- Anchors the fixed end of a pleated cover behind a sheet steel wall. One stands at each end of the covers' run: two per machine, 80 a year.
- Datum: the wall's back face, and the plane where the cover ends.
- Cover: its end plate is 4 mm thick and 834 mm tall. Ears reach 33 mm off the wall. Their M4 holes are 28 mm off it, 120 and 360 mm above and below mid-height.
- Guides above and below the cover have inner faces 836 mm apart and stop at the end plane.
- Beyond the cover at one end: a frame post, 6 mm past the end plane, starting 28 mm off the wall.
- Beyond it at the other end: nuts 8.7 mm across on the wall, centred 21 mm past the end plane.
- Load: only the light push and pull of the pleats as they fold.

A plain angle is enough: one leg for the cover, one to weld to the wall. I cut and fold it from 2 mm DC01 sheet, which can be welded to the wall and coated with it.

The upright leg is 35 mm deep, so it backs the ears over their full 33 mm. The wall leg points away from the cover and is 16 mm wide. The nuts there begin at 21 - 8.7 / 2 = 16.65 mm, so a wider leg would soon hit them.

The sheet is too thin for M4 threads, so each of the four holes takes a clinch nut. An M4 x 8 screw then passes 4 mm of end plate, 2 mm of sheet and 2 mm of nut, and ends flush. Sheet and nut use 4 of the 6 mm in front of the post.

The holes' centres lie 35 - 28 = 7 mm from the upright leg's free edge. An M4 clinch nut needs about 6.9 mm, or the edge bulges as the nut is pressed in. A leg 34 mm deep would still back the ears, but leave the nuts only 6 mm.

It is 834 mm long, as tall as the cover's end plate. The holes are symmetrical about mid-height, so the same piece, turned round, fits both ends.

CAD program (CadQuery, mm):

```python
"""X bellows end, lying down: its height runs along x from the middle, the wall's back face is z = 0, and the cover ends at y = 0."""

import cadquery as cq

BAY_X = 512  # wall of the work bay
SHEET = 2
SHUTTER_X = 517
X_COVER_Z = (797, 1633)
GUIDE_LEG = 16
END_D = 35  # keeps the clinch nuts 7 from the free edge
FOLD_D = 18
EAR_D = 10
CLINCH = {3: (4.2, 6.3, 1.5), 4: (5.4, 7.9, 2), 5: (6.4, 8.7, 2), 6: (8.7, 11, 4)}  # self-clinching nuts: shank, body, height

X_COVER_H = X_COVER_Z[1] - X_COVER_Z[0]
LENGTH = X_COVER_H - 2
FOLD_Z = SHUTTER_X + 11 - (BAY_X + SHEET)
SCREW_Z = FOLD_Z + (FOLD_D + EAR_D) / 2

# Folded sheet with an inside radius of one thickness at the corner
end = (
    cq.Workplane("YZ")
    .polyline([(0, END_D), (0, 0), (GUIDE_LEG, 0), (GUIDE_LEG, SHEET), (SHEET, SHEET), (SHEET, END_D)])
    .close()
    .extrude(LENGTH / 2, both=True)
)
end = end.edges(cq.selectors.NearestToPointSelector((0, SHEET, SHEET))).fillet(SHEET)
end = end.edges(cq.selectors.NearestToPointSelector((0, 0, 0))).fillet(2 * SHEET)

# Clinch nut holes for the screws of the pleated cover
result = (
    end.faces("<Y")
    .workplane(origin=(0, 0, SCREW_Z))
    .rarray(240, 1, 4, 1)
    .hole(CLINCH[4][0], SHEET)
)
```
